- Job: carry a satellite antenna above the battery packs of a drone, with its lead inside.
- Datum: upper face of the battery tray.
- Below: the tray is 2 mm thick with a 10.2 mm hole. An M10 × 1 nut, 5 mm thick, goes on from underneath.
- Above: the antenna weighs 45 g, measures 36 × 92 mm and has an M10 × 1 socket 10 mm deep. Its base must stand at least 30 mm above the packs, whose tops are at 73 mm.
- Beside: the packs leave a 30 mm gap, less their straps.
- The coaxial lead is 1.8 mm thick. It leaves at the mast's lower end and turns aside in the 15 mm between the tray and the roof below.
- Load: a 20 N sideways knock at the antenna's middle.
- Outdoors, in rain. 60 a year.

The packs reach 73 mm, so a 108 mm mast puts the antenna's base 35 mm above them. Drawn 6061 tube, 12 mm outside and 6 mm inside, already has the way for the lead. The lathe has to turn an M10 × 1 stud on each end and round the ends of the bore by 0.5 mm. Left sharp, the lower one would chafe the lead, which bends over it.

Each stud is 8 mm long. The lower one passes the 2 mm tray and the 5 mm nut with 1 mm to spare. At the upper end, a relief 2 mm long and 8.5 mm across lets the thread end short of the shoulder, so the antenna seats squarely.

The same relief right under the lower shoulder would fill the tray's whole thickness, and nothing would centre the mast in the 10.2 mm hole. It could sit 0.85 mm to one side, where only 0.05 mm of its 0.9 mm wide seat would be left. So the first 1 mm under that shoulder stays 10 mm across, with the 2 mm relief below it. The mast then sits at most 0.1 mm to one side, on 0.8 mm of seat or more, and the nut still has 4 mm of thread. The corner above this land is turned with a 0.1 mm nose, no more than the gap round it, so the shoulder seats squarely too.

The lower relief is the weakest section, with a modulus of 45 mm³. A 20 N knock 155 mm above it gives 3.1 N m, or 68 MPa, well below the 240 MPa yield. Anodising protects it outdoors.

The part in build123d (millimetres):

```python
"""Mast."""

from build123d import *

MAST_D = 12
MAST_BORE = 6
MAST_L = 108
MAST_THREAD = 10
MAST_STUD = 8
MAST_LAND = 1  # under the lower shoulder; centres the mast in the tray's hole
MAST_ROUND = 0.5  # ends of the bore, where the lead bends


def half_section(*corners):
    """Half the section of a turned piece, from corners (diameter, z) or (diameter, z, chamfer)."""
    with BuildSketch(Plane.XZ) as section:
        Polygon(*[(d / 2, z) for d, z, *_ in corners], align=None)
        for d, z, size in (c for c in corners if len(c) == 3):
            chamfer(section.vertices().sort_by_distance((d / 2, z, 0))[0], size)
    return section.sketch


relief, end = MAST_THREAD - 1.5, MAST_L + MAST_STUD
with BuildPart() as mast:
    revolve(half_section(
        (MAST_BORE, -MAST_STUD), (MAST_THREAD, -MAST_STUD, 0.7), (MAST_THREAD, -MAST_LAND - 2), (relief, -MAST_LAND - 2),
        (relief, -MAST_LAND), (MAST_THREAD, -MAST_LAND), (MAST_THREAD, 0), (MAST_D, 0),
        (MAST_D, MAST_L), (relief, MAST_L), (relief, MAST_L + 2), (MAST_THREAD, MAST_L + 2), (MAST_THREAD, end, 0.7), (MAST_BORE, end)), Axis.Z)
    fillet(mast.edges().filter_by(GeomType.CIRCLE).group_by(SortBy.RADIUS)[0], MAST_ROUND)

result = mast.part
```
